Please design the first pinion of a 5:1 gearhead. It sits on the end of a soft stainless motor shaft, 7.9 mm across, which can be bored up to 5.5 mm deep.

Take the shaft's end face as datum. The pinion drives a hardened wheel of 28 teeth, module 0.5 and 20°, shifted inward by 0.4 module, on an axis 10.5 mm away. The wheel's face spans 0.4 to 4.9 mm above the datum, and can float 0.2 mm up or down from there. The ratio is 2:1. Another gear sweeps across the shaft's axis and can float down to 5.4 mm above the datum.

The motor pulls 0.31 N·m when running and 0.44 N·m at standstill, with frequent reversals, at up to 300 rpm. The joint must not slip or work loose. The teeth are greased once, for life. Quantity: 20,000 a year.

A ratio of 2:1 gives 14 teeth. Standard teeth would be undercut below 17, so they are shifted outward by 0.4 module. That matches the wheel's shift, keeps the centres at 10.5 mm and makes the tips 8.4 mm across.

The root is only 6.15 mm across. A bore for a 5 mm shaft would leave walls under 0.6 mm, so pinion and shank are one piece and the shaft gets the hole. The shank is 4.5 mm across and 5 mm long.

At standstill the teeth carry 0.44 / 0.0035 = 126 N on a small radius. That calls for 16MnCr5, turned, hobbed and case-hardened. The face is 5 mm wide: it covers the wheel, but for 0.1 mm when the wheel floats right up (4.4 of its 4.5 mm then mesh), and stays 0.4 mm under the gear above.

The shank's ground land is 0.02 mm over its hole and centres the pinion. The last 2.5 mm before the teeth are knurled, with crests 0.08 mm over the hole. Being harder, they cut into the stainless and carry the reversing torque.

CAD program (CadQuery, mm):

```python
"""Motor pinion. In one with its shank; z = 0 lies on the nose of the rotor shaft."""

from math import acos, cos, degrees, pi, radians, sin, tan
import cadquery as cq

LEAD_IN = 0.3
PRESS_GRIP = 0.02
KNURL_RISE = 0.08
KNURL_L = 2.5
MODULE, PRESSURE_ANGLE, SHIFT, BACKLASH = 0.5, 20, 0.4, 0.02
PINION_TEETH = 14
PINION_W = 5
SHANK_D = 4.5
SHANK_L = 5


def polar(radius, angle):
    return radius * cos(radians(angle)), radius * sin(radians(angle))


def half_section(points):
    """A wire of (radius, z) points, to be revolved about z."""
    return cq.Workplane("XZ").polyline(points).close()


def tip_diameter(teeth, shift):
    return MODULE * (teeth + 2 + 2 * shift)


def gear_outline(teeth, shift):
    """Involute teeth, the first on +x."""
    alpha, pitch = radians(PRESSURE_ANGLE), MODULE * teeth / 2
    base, tip = pitch * cos(alpha), tip_diameter(teeth, shift) / 2
    root = tip - 2.25 * MODULE
    thickness = MODULE * (pi / 2 + 2 * shift * tan(alpha)) - BACKLASH

    def half_angle(r):
        a = acos(min(base / r, 1))
        return degrees(thickness / (2 * pitch) + tan(alpha) - alpha - tan(a) + a)

    radii = [base + (tip - base) * (k / 4) ** 1.5 for k in range(5)]
    foot = half_angle(base) + degrees(0.15 * MODULE / root)
    outline = cq.Workplane("XY").moveTo(*polar(root, -foot))
    for k in range(teeth):
        at = k * 360 / teeth
        rising = [polar(r, at - half_angle(r)) for r in radii]
        falling = [polar(r, at + half_angle(r)) for r in reversed(radii)]
        outline = (
            outline.lineTo(*rising[0])
            .spline(rising[1:], includeCurrent=True)
            .threePointArc(polar(tip, at), falling[0])
            .spline(falling[1:], includeCurrent=True)
            .lineTo(*polar(root, at + foot))
            .threePointArc(polar(root, at + 180 / teeth), polar(root, at + 360 / teeth - foot))
        )
    return outline.close()


def knurled_seat(bore, entry, shoulder):
    """A hardened seat, from where its softer mate comes on: a ground land centres the mate, and the knurl at the shoulder then cuts into it."""
    land, crest, step = (bore + PRESS_GRIP) / 2, (bore + KNURL_RISE) / 2, shoulder + (KNURL_L if entry > shoulder else -KNURL_L)
    return [(land, entry), (land, step), (crest, step), (crest, shoulder)]


shank = half_section(
    [(0, -SHANK_L), (SHANK_D / 2 - LEAD_IN, -SHANK_L), *knurled_seat(SHANK_D, LEAD_IN - SHANK_L, 0), (0, 0)]
).revolve(360, (0, 0, 0), (0, 1, 0))

pinion = gear_outline(PINION_TEETH, SHIFT).extrude(PINION_W).union(shank)

result = pinion
```
